When a robot is lifted, or a wheel runs over an edge, its sprung wheel arm swings down until its tail meets the base plate. A pad there has to soften the blow and set the end of travel.

- Distances run rearward from the arm's pivot.
- At full drop the tail's flat underside lies parallel to the plate, 4 mm above it, from 120 to 142 mm. The arm is 18 mm wide.
- The plate starts at 120 mm, and ends level with the arm's outer side.
- The axle is at 90 mm. Spring and wheel press down there with 100 N.
- Wet floors, detergent and grit.
- Two a robot, 800 a year.

The load at the pad is 100 × 90/132 = 68 N, plus the blow as the arm arrives. Rubber takes both, and EPDM stands water and detergent. A flat pad is die cut from sheet and glued to the plate.

The thickness is the 4 mm that the arm leaves. The pad is 18 mm wide, like the arm, and 16 mm long, so it fits on the plate and stays wholly under the tail's flat when centred 132 mm behind the pivot. Over these 288 mm² the resting pressure is 0.24 MPa, low enough for the rubber to stay near its height. The corners are rounded to 2 mm so that they don't peel.

The part in OpenSCAD (millimetres):

```openscad
// Stop pad. Origin under its middle, on the plate, 132 mm behind the arm's pivot; y points rearward, z up.

$fn = 96;

ARM_W = 18;
PAD_T = 4;

wide = ARM_W;
long = 16;
thick = PAD_T;
radius = 2;

linear_extrude(thick)
    offset(r = radius)
        square([wide - 2 * radius, long - 2 * radius], center = true);
```
